- Job: drives the worm's gear from the servo motor of a CNC rotary indexer, reversing often, at up to 2,500 rpm.
- Datum: the motor's mounting face, positive along its shaft.
- Motor shaft: 18.98 mm across, ending at 35 mm. Its 6 mm wide key stands 2.5 mm proud from 11 to 33 mm. The motor's spigot reaches 3 mm.
- The encoder and bearings must see no pressing or hammering along the shaft.
- Mating gear: 42 teeth, module 1.5, 20° pressure angle, 66 mm tip diameter, 52.5 mm away; its teeth run from 20 to 34 mm. Slack in the mesh: 0.08 mm.
- Motor and gear go in together through a 50 mm bore. A fixed part beyond begins at 39.5 mm.
- Torque: 4 N m.
- Greased, closed room.
- 400 a year.

No force may go through the encoder, so this gear cannot be pressed on. Its 19 H7 bore slides over the 18.98 mm shaft by hand, and two M4 set screws then take up the play. One bears on the key and the other on the shaft, 90° round, so the gear is pinned in both directions.

It is turned from 31CrMoV9, broached, hobbed and nitrided, and its bore is ground.

- **Teeth:** 28 of module 1.5 suit the 52.5 mm centres. The 45 mm tip diameter passes the 50 mm bore. They are 16 mm wide and overlap the mating teeth by 1 mm at each end.
- **Hub:** on the motor's side, 34 mm across and 10 mm long. That is below the 38 mm root circle, so the hob runs out over it. Above the keyway it leaves 4.7 mm of thread for the set screw.
- **Key:** 4 N m / 9.5 mm = 421 N, on 2.5 × 16 mm, is 11 MPa.

The part in FreeCAD (millimetres):

```python
"""Motor gear. Z runs along the shaft towards the motor, whose mounting face is at z = 137: the brief's distances are 137 - z."""

from math import acos, cos, degrees, pi, radians, sin, tan

import FreeCAD as App
import Part
from FreeCAD import Vector


def polar(r, angle):
    return Vector(r * cos(radians(angle)), r * sin(radians(angle)), 0)


def rim(shape, r, z):
    """The round edges of radius r at height z."""
    return [
        e for e in shape.Edges
        if isinstance(e.Curve, Part.Circle)
        and abs(e.Curve.Radius - r) < 1e-4
        and abs(e.CenterOfMass.z - z) < 1e-4
    ]


BACKLASH = 0.08
SPUR_MODULE, PINION_TEETH = 1.5, 28
PINION_AT, PINION_TEETH_END, PINION_END, MOTOR_SHAFT_R, PINION_HUB_R = 102, 118, 128, 9.5, 17
PINION_KEY = (6, 3.5, 2.8, 22)


def toothed(module, teeth):
    """The face of a 20 degree involute gear, with a tooth on the x axis."""
    pitch, pressure = module * teeth / 2, radians(20)
    base, root, tip = pitch * cos(pressure), pitch - 1.25 * module, pitch + module

    def flank(r, tooth, side):
        roll = acos(min(base / r, 1))
        half = (pi * module - BACKLASH) / (4 * pitch) + tan(pressure) - pressure - tan(roll) + roll
        return polar(r, 360 * tooth / teeth + side * degrees(half))

    edges = []
    for k in range(teeth):
        arcs = [
            Part.Arc(flank(root, k, -1), flank(pitch, k, -1), flank(tip, k, -1)),
            Part.Arc(flank(tip, k, -1), polar(tip, 360 * k / teeth), flank(tip, k, 1)),
            Part.Arc(flank(tip, k, 1), flank(pitch, k, 1), flank(root, k, 1)),
            Part.Arc(flank(root, k, 1), polar(root, 360 * (k + 0.5) / teeth), flank(root, (k + 1) % teeth, -1)),
        ]
        edges += [arc.toShape() for arc in arcs]
    return Part.Face(Part.Wire(edges))


PINION_BORE_R = MOTOR_SHAFT_R  # keyed hub 19 H7
PINION_SET_AT, KEY_TOP = (PINION_TEETH_END + PINION_END) / 2, MOTOR_SHAFT_R - PINION_KEY[1] + PINION_KEY[0]
SET_SCREW_R = 4 / 2  # tapped holes are drawn at the major diameter

# Toothed rim and hub
gear = toothed(SPUR_MODULE, PINION_TEETH)
gear.translate(Vector(0, 0, PINION_AT))
gear = gear.extrude(Vector(0, 0, PINION_TEETH_END - PINION_AT))
hub = Part.makeCylinder(PINION_HUB_R, PINION_END - PINION_TEETH_END, Vector(0, 0, PINION_TEETH_END))
part = gear.fuse(hub)

# Bore, with its edges and the hub's broken
part = part.cut(Part.makeCylinder(PINION_BORE_R, PINION_END - PINION_AT, Vector(0, 0, PINION_AT)))
part = part.makeChamfer(0.3, rim(part, PINION_BORE_R, PINION_AT))
part = part.makeChamfer(0.5, rim(part, PINION_HUB_R, PINION_END))
part = part.makeChamfer(0.8, rim(part, PINION_BORE_R, PINION_END))

# Keyway
keyway = Part.makeBox(
    PINION_BORE_R + PINION_KEY[2], PINION_KEY[0], PINION_END - PINION_AT,
    Vector(0, -PINION_KEY[0] / 2, PINION_AT),
)
part = part.cut(keyway)

# Set screws, one onto the shaft and one onto the key; the tools stand 1 mm out of the hub
pinion_set = Part.makeCylinder(SET_SCREW_R, PINION_HUB_R + 1, Vector(0, 0, PINION_SET_AT), Vector(0, 1, 0))
key_set = Part.makeCylinder(SET_SCREW_R, PINION_HUB_R + 1 - KEY_TOP, Vector(KEY_TOP, 0, PINION_SET_AT), Vector(1, 0, 0))
part = part.cut(pinion_set).cut(key_set)

result = part
Part.show(result)
```
